Design the inner frame of a two-pole residual current device, with x counted out from the rail, y up and z left from the device's middle; it rests on the base at x 25.2, within y ±27.4 and z ±16.45. It holds 2 mm pins along z at (56, -8) and (44, 7), whose left ends sit in a separate side plate from z 14.6, and for each pole, at z ±7.8, a spring pushing down with 17 N at (40.5, -11.2), a fixed contact of 7 x 1.2 at y 1.9 and a 1.5 mm moving contact dipping through at y 3.5 to 14.2; 2.4 mm braids swing about y 20 at z 11.7 and -9.6. A relay of 9.9 x 13.4 lies at x 32, z 7.8, from y -24 to -2, a test leaf 6 wide at x 40.8, y 21.2 meets a stud at z 7.5, and the poles carry 230 V. The opening rocker's crossbar, from z -6.9 to 3.7, stops against the frame at (35.8, 13.1); a test button's stem at y 18, z 2.45, which narrows to 4.9 x 1.6 at its end, stops at x 38.75 after 1.9 of travel; the handle's spring rests a leg at (53.3, -2), z -1.9; and leads pass the deck's edges at y 15 on both sides and y -24.6 on the left; 100,000 a year.

The mechanism hangs on this part, so it is one moulding of flame-retardant, glass-filled PBT, which keeps pins and contacts in place when warm.

- A deck 1.8 thick carries one cheek. The other side stays open, so that relay and linkage can be threaded on. The side plate then locks into two dovetails.
- The pin seats are 1.98. More than 0.02 of press could crack the glass-filled plastic.
- A barrier, 1.9 thick at its root, parts the poles.
- A cross wall with two 2.4 mm pegs seats the springs. It bridges the relay, which lies behind one of them.
- A window in the cheek lets the other spring in from outside.
- The deck is slotted for the fixed contacts and has openings 5 wide for the moving ones. The braids pass through slots of 3.6 x 7.4, with 1.2 to spare across.
- Posts lift the test contact off the deck. A peg, melted to a 3.2 mm head, holds the leaf.

CAD program (CadQuery, mm):

```python
"""RCD frame. A deck over the ring core, with a cheek for the pins and a barrier between the poles. The linkage is threaded on from the open side. In the comments u, v and w are x, y and z."""

from math import acos, atan2, cos, degrees, dist, radians, sin, tan
import cadquery as cq

DRAFT = 0.5
SEAT = 0.05  # play beside a part that lies in a moulded seat
SLIDE = 0.15  # play beside a part that slides
PIN_PRESS = 0.02  # interference of a pin pressed into a glass-filled moulding, which more would crack
EDGE_R = 0.5
WEB = 1.2  # a small rib or partition
WALL = 1.5
PIN_D = 2
PIN_SEAT = PIN_D - PIN_PRESS
STUD_L = 5
PLATE_U = 24
PLATE_T = 1.2
PLATE_FRONT = PLATE_U + PLATE_T
TONGUE_V = 5.5  # a wire terminal's tongue reaches so far to each side of its screw
HANDLE_AT = (56, -8)
HANDLE_SWING = 75
DRUM_W = 10.5
CRANK_R, CRANK_ON = 5.4, 118  # 18 degrees past centre: it takes over 3 N to throw the handle off
ROCKER_AT = (44, 7)
PAWL_AT = (51.6, 15.5)
LINK_AT = (51.1, 10.7)
PAWL_RESET = 7  # degrees that the falling handle draws the pawl past the latch, up to its stop
TIP_AT = (21, 2.5)
SPRING_U, SPRING_TOP, SPRING_PEG = 40.5, 1.8, (2.4, 2)
HANDLE_SPRING_R = 2.5
HANDLE_SPRING_WIRE = 0.35
HANDLE_SPRING_LEGS = (6, 4)
PEG_D = 1.6
CROSSBAR = [(-11, -1, 1.8), (2.2, -2.3, 2), (2.2, 2.2, 2), (-11, 3, 1.8)]
CONTACT_SPRING = (4, 0.6, 13, 19, 12)
COIL_U = 32
RCD_HALF, RCD_WALL, RCD_SCREW_V, RCD_POLE_W = 17.95, 1.4, 33, 7.8
RCD_ROOM = RCD_HALF - RCD_WALL
RCD_DRUM_W = (RCD_POLE_W + DRUM_W / 2 - 12.8, RCD_POLE_W + DRUM_W / 2)
RCD_CHAMBER_V = RCD_SCREW_V - TONGUE_V
BUTTON_AT, BUTTON_SIZE, BUTTON_TRAVEL = (18, 6.7), (5.2, 10), 1.9  # v and w
BUTTON_STEM_W = (1.5, 3.4)
DECK_U, FRAME_WALL, SPRING_WALL_U = (PLATE_FRONT, 27), 1.8, 44  # the frame
FRAME_CHEEK = [(DECK_U[1], -22), (SPRING_WALL_U, -16, 3), (58.8, -14, 3), (58.8, -3, 2), (47.5, 11, 3), (DECK_U[1], 13)]
DOVETAILS_V, DOVETAIL_W = (8.5, -18), (5, 3.6)  # of the side plate in the deck: their places, their tip and neck
BARRIER_LOW, BARRIER_LUG_V = [(DECK_U[1], -24), (41, -20), (41, -4.2)], (-4, -1)  # between the poles; its lug holds the handle's spring
BARRIER_HIGH, BARRIER_W = [(29, -0.8), (29, 14), (DECK_U[1], 14)], (RCD_DRUM_W[0] - 3, RCD_DRUM_W[0] - 1.1)
BUFFER_U, BUFFER_W = 37, -4.6  # the wall that the opening crossbar strikes: its top and its far end
CONTACT_WAY = (TIP_AT[1], 14.7, 5)  # through the deck: v and width
BRAID_WAY_V, BRAID_WAY_W, BRAID_WAYS = (16.4, 23.8), 3.6, (11.7, -9.6)  # slots in which the braids swing clear: v, width, and w by side
RCD_CONTACT_W = 7
LEAD_NOTCH = 2.4
LEAD_NOTCHES = [(15, -1), (15, 1), (-24.6, 1)]
LEAF_U, LEAF_V, LEAF_W, LEAF_T, LEAF_HOLE, LEAF_PRELOAD = 40.8, (18.2, 24.2), (-15.6, 8.5), 0.25, 2, 0.4  # 3.9 N on the button as it makes contact
LEAF_KERB, LEAF_ROOT = 0.9, 1.8  # the leaf bends from so far beyond its stake
STAKE_AT, STAKE_D, STAKE_HEAD_D, STAKE_HEAD_H = (sum(LEAF_V) / 2, -13.6), LEAF_HOLE - 0.1, 3.2, 1
TEST_STUD_AT, TEST_STUD_U, TEST_POST_D = (STAKE_AT[0], 7.5), 36.3, 4.4  # 1 behind the leaf's tip
RELAY_V = -8
RELAY_Z = (-16, 6)
RELAY_PLAN = (9.9, 13.4)


def turned(point, angle, about=(0, 0)):
    x, y, a = point[0] - about[0], point[1] - about[1], radians(angle)
    return (about[0] + x * cos(a) - y * sin(a), about[1] + x * sin(a) + y * cos(a), *point[2:])


def plus(point, by):
    return (point[0] + by[0], point[1] + by[1], *point[2:])


def heading(a, b):
    return degrees(atan2(b[1] - a[1], b[0] - a[0]))


def span(size, middle=0):
    return (middle - size / 2, middle + size / 2)


def prism(corners, w0, w1):
    """An outline in u and v, extruded along w; a corner's third number is its radius."""
    body = cq.Workplane("XY", origin=(0, 0, w0)).polyline([c[:2] for c in corners]).close().extrude(w1 - w0)
    for x, y, r in [c for c in corners if len(c) > 2]:
        body = body.edges(cq.selectors.NearestToPointSelector((x, y, (w0 + w1) / 2))).fillet(r)
    return body


def block(v, w, start, end, draft=0):
    """A block over the ranges v and w, extruded along u; with draft it narrows from start to end."""
    width, height = v[1] - v[0], w[1] - w[0]
    if draft < 0:  # drawn from its wide end
        growth = 2 * abs(end - start) * tan(radians(-draft))
        width, height, start, end, draft = width + growth, height + growth, end, start, -draft
    return cq.Workplane("YZ", origin=(start, sum(v) / 2, sum(w) / 2)).rect(width, height).extrude(end - start, taper=draft)


def rod(at, d, start, end):
    """A cylinder along u."""
    return cq.Workplane("YZ", origin=(start, *at)).circle(d / 2).extrude(end - start)


def cone(at, d, length, draft, way):
    """A round peg that narrows from its foot."""
    return cq.Solid.makeCone(d / 2, d / 2 - length * tan(radians(draft)), length, cq.Vector(*at), cq.Vector(*way))


def crank_pin(handle_turn):
    return plus(HANDLE_AT, turned((CRANK_R, 0), CRANK_ON + handle_turn))


LINK_L = dist(crank_pin(0), LINK_AT)
SPRING_SEAT = SPRING_TOP - CONTACT_SPRING[2]
PEG_R = HANDLE_SPRING_R + (HANDLE_SPRING_WIRE + PEG_D) / 2
FIXED_PEG = plus(HANDLE_AT, (-PEG_R, HANDLE_SPRING_LEGS[0] - 1))


def corner_angle(corner, arm, pin):
    """At a pivot: the degrees between the crank's pin and the link's other eye, which lies at the end of that arm."""
    reach = dist(corner, pin)
    return degrees(acos((arm**2 + reach**2 - LINK_L**2) / (2 * arm * reach)))


def rocker_turn(handle_turn, pawl_turn):
    """Degrees by which the rocker follows the handle from ON."""
    pin, eye = crank_pin(handle_turn), turned(LINK_AT, pawl_turn, PAWL_AT)
    return heading(ROCKER_AT, pin) + corner_angle(ROCKER_AT, dist(ROCKER_AT, eye), pin) - heading(ROCKER_AT, eye)


ROCKER_OPEN = rocker_turn(-HANDLE_SWING, PAWL_RESET)


def with_rocker_open(corners):
    return [plus(turned(corner, ROCKER_OPEN), ROCKER_AT) for corner in corners]


TIP_SEAT_V = TIP_AT[1] - PLATE_T / 2


def fin(outline, w0, w1, root):
    """A wall along u whose two faces have draft from its root."""
    length = 40
    lean = length * tan(radians(DRAFT))
    wedge = (
        cq.Workplane("XZ")
        .polyline([(root, w0), (root + length, w0 + lean), (root + length, w1 - lean), (root, w1)])
        .close()
        .extrude(30, both=True)
    )
    return prism(outline, w0, w1).intersect(wedge)


FRAME_EDGE = RCD_ROOM - SLIDE
CHEEK_W = FRAME_EDGE - FRAME_WALL
RELAY_SIDE, RELAY_ENDS = RCD_POLE_W - RELAY_PLAN[1] / 2 - SEAT, (RELAY_V + RELAY_Z[0] - SEAT, RELAY_V + RELAY_Z[1] + SEAT)
POLES_W = span(2 * RCD_POLE_W)
DECK_WINDOWS = [((SPRING_SEAT - 2, SPRING_SEAT + 0.5), (RELAY_SIDE, CHEEK_W), COIL_U + RELAY_PLAN[0] / 2),  # under the bridge over the relay, and under each spring's peg
                *((((SPRING_SEAT - 0.2, SPRING_SEAT + SPRING_PEG[1] + 0.1), span(SPRING_PEG[0] + 0.2, w), SPRING_U)) for w in POLES_W)]
DOVETAILS = [[(DECK_U[k], v + s * DOVETAIL_W[k] / 2) for k, s in ((1, 1), (0, 1), (0, -1), (1, -1))] for v in DOVETAILS_V]

edge, top, lug, leaf = FRAME_EDGE, DECK_U[1], FIXED_PEG[0] + PEG_D / 2, LEAF_U + LEAF_T
seat, stem = SPRING_SEAT + (SPRING_U - top) * tan(radians(DRAFT)), BUTTON_AT[0] - BUTTON_SIZE[0] / 2
buffer = prism(with_rocker_open(CROSSBAR), 0, 1).val().BoundingBox().ymax - SEAT

frame = block(span(2 * (RCD_CHAMBER_V - SLIDE)), (-edge, edge), *DECK_U).edges("|X").fillet(EDGE_R)
frame = frame.union(fin(BARRIER_LOW + [(lug, v) for v in BARRIER_LUG_V] + BARRIER_HIGH, *BARRIER_W, top))
frame = frame.union(block((seat - FRAME_WALL, seat), (1 - edge, CHEEK_W), top, SPRING_WALL_U, DRAFT))
frame = frame.union(fin(FRAME_CHEEK, -edge, -CHEEK_W, top))

# The window that a contact spring goes in by, and the seats of both pins.
spring_window = (
    cq.Workplane("XY", origin=(SPRING_U, (SPRING_SEAT + SPRING_TOP + 0.5) / 2, -edge))
    .box(CONTACT_SPRING[0] + 1, SPRING_TOP + 0.5 - SPRING_SEAT, 2 * FRAME_WALL + EDGE_R)
    .edges("|Z")
    .fillet(0.4)
)
pin_seats = (
    cq.Workplane("XY", origin=(0, 0, -edge))
    .pushPoints([HANDLE_AT, ROCKER_AT])
    .circle(PIN_SEAT / 2)
    .extrude(FRAME_WALL + EDGE_R / 2, both=True)
)
frame = frame.cut(spring_window).cut(pin_seats)

for tail in DOVETAILS:
    frame = frame.cut(
        cq.Workplane("XY", origin=(0, 0, CHEEK_W))
        .polyline(tail)
        .close()
        .offset2D(SEAT / 2, "intersection")
        .extrude(FRAME_WALL)
    )
for v, s in LEAD_NOTCHES:
    frame = frame.cut(block(span(LEAD_NOTCH, v), span(LEAD_NOTCH + 1, s * edge), *DECK_U))
for w in POLES_W:
    frame = frame.cut(block(span(PLATE_T + SEAT, TIP_SEAT_V), span(RCD_CONTACT_W + 2 * SEAT, w), *DECK_U))
    frame = frame.cut(block(CONTACT_WAY[:2], span(CONTACT_WAY[2], w), *DECK_U))
for w in BRAID_WAYS:
    frame = frame.cut(block(BRAID_WAY_V, span(BRAID_WAY_W, w), *DECK_U).edges("|X").fillet(WEB))

# way that the relay slides into
frame = frame.union(block((RELAY_ENDS[0] - WEB, RELAY_ENDS[1] + WEB), (BARRIER_W[1] - EDGE_R, CHEEK_W - WALL), top, top + WEB))
frame = frame.cut(block(RELAY_ENDS, (RELAY_SIDE, edge), top, top + WEB))
for v, w, ceiling in DECK_WINDOWS:
    frame = frame.cut(block(v, w, ceiling, DECK_U[0], -DRAFT))
for w in POLES_W:
    frame = frame.union(cq.Workplane(obj=cone((SPRING_U, SPRING_SEAT - 0.5, w), SPRING_PEG[0], SPRING_PEG[1] + 0.5, 5, (0, 1, 0))))

# buffer for the crossbar, with a slotted post that guides and stops the test button's stem
frame = frame.union(block((buffer, stem), (BUFFER_W, BUTTON_STEM_W[1]), top, BUFFER_U, DRAFT))
frame = frame.union(block((stem - WALL, LEAF_V[0] - EDGE_R), (BUTTON_STEM_W[0] - WALL, BUTTON_STEM_W[1] + WALL), top, SPRING_WALL_U, DRAFT))
frame = frame.cut(block((stem, LEAF_V[0]), BUTTON_STEM_W, leaf - LEAF_PRELOAD - BUTTON_TRAVEL, SPRING_WALL_U, -DRAFT))

# posts that lift the test contact clear of the supply side: one for the stud, and a grooved one with a hot-staked peg for the leaf
frame = frame.union(cq.Workplane(obj=cone((top, *TEST_STUD_AT), TEST_POST_D, TEST_STUD_U - top, DRAFT, (1, 0, 0))))
frame = frame.cut(rod(TEST_STUD_AT, PIN_SEAT, TEST_STUD_U, TEST_STUD_U - STUD_L - WALL))
frame = frame.union(block((LEAF_V[0] - LEAF_KERB, LEAF_V[1] + LEAF_KERB), (LEAF_W[0], STAKE_AT[1] + LEAF_ROOT), leaf + LEAF_T, top, -DRAFT))
frame = frame.cut(block((LEAF_V[0] - SEAT, LEAF_V[1] + SEAT), (-edge, 0), leaf + LEAF_T, LEAF_U))
frame = frame.union(rod(STAKE_AT, STAKE_D, LEAF_U, leaf))
frame = frame.union(rod(STAKE_AT, STAKE_HEAD_D, leaf, leaf + STAKE_HEAD_H))

result = frame
```
